Our kicking robot comes with a see-through toy football, made as two hollow halves. The lower half is settled; please design the upper one.

The ball is 38 mm across. At the equator the lower half has a flat rim and, inside it, a round lip 35.3 mm in outside diameter that stands 2 mm high. The halves are joined for good before packing and must not come apart or show a step.

The complete ball may weigh 15 g at most, so about half of that is yours. The robot hits it with up to 24 mJ, again and again. It will also be dropped and trodden on, and it travels by parcel post. It should look like a football. We need 100,000 a year.

Cracking is the risk for a clear ball that gets stepped on, so the half is polycarbonate rather than the cheaper polystyrene. Injection moulding gives the clear dome in one shot, parted at the equator.

The wall is 2.6 mm. Two such halves weigh about 10.3 cm³ × 1.2 g/cm³ = 12 g, inside the limit. The thickness also serves the joint. A socket 35.4 mm wide and 2.1 mm deep takes the lip with 0.05 mm a side for glue, and still leaves about 1.2 mm of wall outside it. The socket is 0.1 mm deeper than the lip, so the outer rims meet first and the seam closes.

The football pattern is only 0.2 mm deep: sunk pentagons joined by lines 0.7 mm wide. No line crosses the equator, so the halves can be glued at any angle without a mismatch.

With all its sides square to the ball's surface, the pattern would catch in the mould: on the five pentagons round the pole and the five lines between them, the sides nearest the pole would overhang the mould's pull by up to 0.2 mm × sin 58° = 0.17 mm. So these sides slope at least 5° open to the ball's axis. That narrows those five lines to about 0.3 mm at the floor, and bows the pentagons' sloped sides out by about 0.4 mm between their corners. If the lower half carries the same pattern, its designer is asked to slope the same sides by at least 5° too.

The model, in build123d:

```python
"""Ball top."""

import math
from build123d import *

DRAFT = 0.7


def toward(start, distance, angle):
    return start[0] + distance * math.cos(math.radians(angle)), start[1] + distance * math.sin(math.radians(angle))


BALL_D, BALL_WALL, BALL_LIP = 38, 2.6, 2                                    # wall and lip
BALL_SEAM_W, BALL_SEAM_DEPTH = 0.7, 0.2
BALL_SLOPE = 9                  # how far off centre the spheres stand that slope the lines' overhanging sides: at least 5 degrees of draft
BALL_LEAN = 1.8                 # how much further the pentagons' overhanging sides move in for each mm down: 5 degrees of draft
CUT = Mode.SUBTRACT


def rect(x0, x1, y0, y1, r=0):
    return [(x0, y0, r), (x1, y0, r), (x1, y1, r), (x0, y1, r)]


def inset(corners, by):
    """The outline moved inward."""
    points = [Vector(c[:2]) for c in corners]
    way = math.copysign(1, sum(a.cross(b).Z for a, b in zip(points, points[1:] + points[:1])))
    moved = []
    for k, corner in enumerate(corners):
        a, b = (points[k] - points[k - 1]).normalized(), (points[(k + 1) % len(points)] - points[k]).normalized()
        p = points[k] + Vector(-a.Y - b.Y, a.X + b.X) * (way * by / (1 + a.dot(b)))
        r = corner[2] if len(corner) > 2 else 0
        moved.append((p.X, p.Y, r and max(r - math.copysign(1, way * a.cross(b).Z) * by, 0.2)))
    return moved


def sketch(corners, z=0, at=Plane.XY):
    """The outline as a face, with its corners rounded."""
    points, ends = [Vector(*c[:2], z) for c in corners], []
    for k, (corner, p) in enumerate(zip(corners, points)):
        a, b = points[k - 1] - p, points[(k + 1) % len(points)] - p
        if len(corner) < 3 or not corner[2]:
            ends.append([p])
            continue
        half = math.radians(a.get_angle(b)) / 2
        run = min(corner[2] / math.tan(half), 0.48 * a.length, 0.48 * b.length)
        a, b = a.normalized(), b.normalized()
        ends.append([p + a * run, p + (a + b).normalized() * (run * (1 - math.sin(half)) / math.cos(half)), p + b * run])
    edges = []
    for here, after in zip(ends, ends[1:] + ends[:1]):
        if len(here) > 1:
            edges.append(Edge.make_three_point_arc(*here))
        edges.append(Edge.make_line(here[-1], after[0]))
    return at.location * Face(Wire(edges))


def slope(z0, z1, draft=DRAFT):
    return abs(z1 - z0) * math.tan(math.radians(draft))


def blend(lower, z0, upper, z1, mode=Mode.ADD, at=Plane.XY):
    return loft([sketch(lower, z0, at), sketch(upper, z1, at)], ruled=True, mode=mode)


def pad(corners, z0, z1, draft=DRAFT, mode=Mode.ADD, at=Plane.XY):
    """An extrusion that narrows from z0 to z1."""
    if not draft:
        return extrude(sketch(corners, z0, at), z1 - z0, dir=at.z_dir, mode=mode)
    return blend(corners, z0, inset(corners, slope(z0, z1, draft)), z1, mode, at)


def rod(point, d, root, tip, draft=0, at=Plane.XY):
    """A round bar that is d across at its tip."""
    base = at.location * Pos(*point, root) * Rot(180 * (tip < root), 0, 0)
    return base * (Solid.make_cone(d / 2 + slope(root, tip, draft), d / 2, abs(tip - root)) if draft else Solid.make_cylinder(d / 2, abs(tip - root)))


def holes(points, d, mouth, floor, draft=0, at=Plane.XY):
    add([rod(p, d, mouth, floor, draft, at) for p in points], mode=CUT)


ORIGIN = [(0, 0)]


def dome(radius, mode=Mode.ADD):
    """Half a sphere with a small flat at its pole."""
    rim, middle, pole = (Vector(radius * math.cos(t), 0, radius * math.sin(t)) for t in map(math.radians, (0, 45, 87)))
    line = Wire.make_polygon([pole, (0, 0, pole.Z), (0, 0, 0), rim], close=False)
    return revolve(Face(Wire([Edge.make_three_point_arc(rim, middle, pole), *line.edges()])), Axis.Z, mode=mode)


def under_edge(at, behind):
    """A sphere that meets the ball along a side's outer edge, and fills what the side would overhang.
    z points from the side into the recess; the side's plane lies this far behind the ball's centre."""
    reach = math.sqrt((BALL_D / 2) ** 2 + BALL_SLOPE ** 2 - 2 * BALL_SLOPE * behind) + 0.01
    return at * Pos(0, 0, -BALL_SLOPE) * Sphere(reach, align=None, mode=Mode.PRIVATE)


def pentagon(z, lean=0):
    """The outline at this height over the ball's centre. Its two sides toward -x may lean, about their corners on the ball's surface."""
    inward = lean * (BALL_D / 2 * math.cos(math.radians(20)) - z)
    a, b, c, d, e = (toward((0, 0), z * math.tan(math.radians(20)), 180 + 72 * k) for k in range(5))
    along = inward / math.sin(math.radians(72))
    return [toward(a, inward / math.cos(math.radians(36)), 0), toward(b, along, 18), c, d, toward(e, along, -18)]


def ball_half():
    """A football: sunk pentagons, and seams from corner to corner."""
    radius, tilt = BALL_D / 2, math.degrees(math.atan(2))
    seam = radius * math.tan(math.radians(14))          # the seams run on to the pentagons' floors
    low, high = 0.9 * radius, 1.1 * radius              # the pentagons' cutters run well past the surface
    ring = [Rot(0, 0, 18 + 72 * k) * Rot(0, tilt, 0) for k in range(5)]
    dome(radius)
    for place, lean in [(Rot(0, 0, 18 + 180), 0), *((turn, BALL_LEAN) for turn in ring)]:        # the pentagon on the pole has no overhang
        blend(pentagon(low, lean), low, pentagon(high, lean), high, CUT, Plane(place))
    for turn, spin in [(turn, spin) for turn in ring for spin in (180, 108)]:        # none across the parting
        place = turn * Rot(0, 0, spin) * Rot(0, tilt / 2, 0)
        line = pad(rect(-seam, seam, -BALL_SEAM_W / 2, BALL_SEAM_W / 2), radius - 2, radius + 1, 0, Mode.PRIVATE, Plane(place))
        if spin == 108:         # runs round the ball, so its upper side would overhang
            line -= under_edge(place * Rot(90, 0, 0), BALL_SEAM_W / 2)
        add(line, mode=CUT)
    dome(radius - BALL_SEAM_DEPTH)
    dome(radius - BALL_WALL, CUT)


lip = (BALL_D - BALL_WALL) / 2
with BuildPart() as half:
    ball_half()
    holes(ORIGIN, 2 * lip, 0, BALL_LIP + 0.1)

result = half.part
```
